- Job: close a slit collet and a rubber sleeve onto the lead of a supply plug, to seal and hold it. It is tightened by hand.
- All depths are measured from the plug's mouth, back toward the lead.
- Grip's neck: M40 × 2 outside thread from 114 to 132 mm, bore 34.3 mm at its end. The nut starts with its thread at 120 mm, with 6 mm of free thread ahead.
- Grip's rib: the nut must stay behind 98 mm when tight.
- Collet: its fingers end at 140 mm, 26 mm across there and 28.4 mm across at 138 mm. They must be pressed inward.
- Rubber sleeve: ends at 143 mm, 22.4 mm across, and needs a stop.
- Lead: 16.5 mm thick, still in its jacket here, so no live part is near.
- Load: a 100 N tug at the lead.
- Outdoors in rain, -20 to +45 °C.
- Quantity: 20,000 a year.

Turning this nut has to do two things at once: push the sleeve forward and squeeze the collet inward. Its floor, 3 mm thick, stops the sleeve at 143 mm. On the floor stands a ring with an inner cone, which widens from 22.4 to 29.6 mm over 6 mm. That is the slope of the collet's finger ends, so they first bear on a face and not on an edge. At 32 mm across, the ring's front is narrower than the neck's 34.3 mm bore.

Twelve millimetres of thread engage at the start. At 2 mm pitch, six turns share the 100 N tug. A skirt reaches forward to 113 mm and covers the thread left free for tightening.

Six flutes give wet fingers a hold and leave about 2.5 mm of wall outside the thread. The hole is 18.5 mm, 1 mm clear of the lead all round.

Only jacketed cable passes through, so plain PA6 will do. It is injection moulded on a threaded core that unscrews.

For that, the thread runs on at the full 40 mm to 140 mm, and the bore behind it is 37.6 mm wide at most. With a thread that stopped at 134 mm and a bore of 39.4 to 40 mm behind it, the core couldn't come out: that bore is at least 1.6 mm too wide for the thread's 37.8 mm crests. Nor can the narrow bore begin at 134 mm, as it would stop the neck. The collet's fingers meet the floor after 143 − 140 = 3 mm, which brings the neck's end to 135 mm. Even all 6 mm of free thread would bring it only to 138 mm.

CAD program (CadQuery, mm):

```python
"""Plug nut."""

from math import radians, tan
import cadquery as cq

WALL = 3
CABLE_D = 16.5
NECK_R = 20
NECK_END = -132
NUT_TOP, NUT_END, NUT_R, NUT_THREAD, NUT_FLUTES = -113, -146, 25.5, -120, 6
SLEEVE_END = -140
SLEEVE_R = 12


def turned(*points):
    """A profile of (r, z) points, revolved about z."""
    return cq.Workplane("XZ").polyline(points).close().revolve(360, (0, 0, 0), (0, 1, 0))


def post(d, start, end, draft=0.6):
    """A round boss or core pin that is d across at its end and grows toward its start."""
    return turned((0, start), (d / 2 + abs(end - start) * tan(radians(draft)), start), (d / 2, end), (0, end))


floor = NUT_END + WALL
thread_end = NECK_END - 8  # 6 mm to tighten and 2 to spare; the bore behind it is narrower than the thread's crests, so that the core unscrews
nut = turned((NUT_R - 2.2, NUT_TOP), (NUT_R, NUT_TOP), (NUT_R - 0.3, NUT_TOP - 9), (NUT_R - 1.2, NUT_TOP - 9.5), (NECK_R + 2.4, NUT_END), (CABLE_D / 2 + 1, NUT_END), (CABLE_D / 2 + 1, floor),
             (SLEEVE_R - 0.8, floor), (SLEEVE_R + 2.8, SLEEVE_END + 3), (SLEEVE_R + 4, SLEEVE_END + 3), (SLEEVE_R + 4.3, floor), (NECK_R - 2, floor), (NECK_R - 1.2, thread_end),
             (NECK_R, thread_end), (NECK_R, NUT_THREAD), (NUT_R - 2.4, NUT_THREAD + 1))
nut = nut.faces("<Z").edges(cq.selectors.RadiusNthSelector(-1)).fillet(4.5)

flute = post(7.5, NUT_END, NUT_TOP - 10, 1).val()
flutes = cq.Workplane("XY").polarArray(NUT_R + 1, 15, 360, NUT_FLUTES).eachpoint(lambda loc: flute.moved(loc))

result = nut.cut(flutes)
```
